To empty bottles of different depth, a bottle-top pump has an intake whose lower half slides, and that half must reach floors 170 to 220 mm below the rim without being closed by them. Measured down from the rim, it runs on a fixed gland 7.09 mm across at 156 to 159 mm, which must stay inside it; the 6 mm tube above the gland passes through it, and a fixed connector ends at 13 mm. A guide ring, 1.5 mm high with an 8.55 mm recess 0.5 mm deep, is fixed for good on its upper end. It goes in through a 30 mm mouth, is moved by hand with 7 to 9 N and stands in water, ethanol, acid or alkali at 15 to 40 °C; yearly need 4,000.

This is a length of extruded FEP tube, sawn to size. FEP resists the reagents, and it melts, so the guide ring can be welded on.

The bore is 7 mm, which the gland fills with 0.09 mm of interference. The outside is 8.5 mm to enter the ring's recess, and that leaves a 0.75 mm wall.

The lower end is cut at 20°. Across 8.5 mm the cut rises 3.1 mm, so when the tip stands on the floor the other side stays open. A square end could sit flat and shut off the flow.

The tube is 150.5 mm long on its axis and 152 mm to the tip. On a floor at 220 mm its top is at 68 mm, so it overlaps the inner tube by 88 mm and stays straight. On a floor at 170 mm the ring is still 4 mm short of the connector, and the cut's short side lies 8 mm below the gland.

The length also keeps the gland inside. Pushed up from there, the tube would start to leave the gland after 8 mm, but the ring meets the connector after 4 mm and stops it with the tip at 166 mm and the short side still 4 mm below the gland. A tube 20 mm shorter would reach both floors too, but its ring would meet the connector only after 24 mm, with the tip 10 mm above the gland.

The part in CadQuery (millimetres):

```python
"""Outer intake tube. The origin lies on its axis at the slanted lower end, z up; OUTER_Z gives the ends' heights from the bottle's rim at one setting."""

import cadquery as cq

OUTER_D = 8.5
OUTER_BORE = 7
OUTER_Z = (-206.5, -56)  # so long that the guide ring meets the connector before the tube leaves the gland
INTAKE_SLANT = 20

tube = (
    cq.Workplane("XY")
    .workplane(offset=-OUTER_D)
    .circle(OUTER_D / 2)
    .circle(OUTER_BORE / 2)
    .extrude(OUTER_Z[1] - OUTER_Z[0] + OUTER_D)
)

# the bottle's floor can't shut a slanted end
below_slant = (
    cq.Workplane("XY")
    .transformed(rotate=(0, -INTAKE_SLANT, 0))
    .rect(2 * OUTER_D, 2 * OUTER_D)
    .extrude(-2 * OUTER_D)
)

result = tube.cut(below_slant)
```
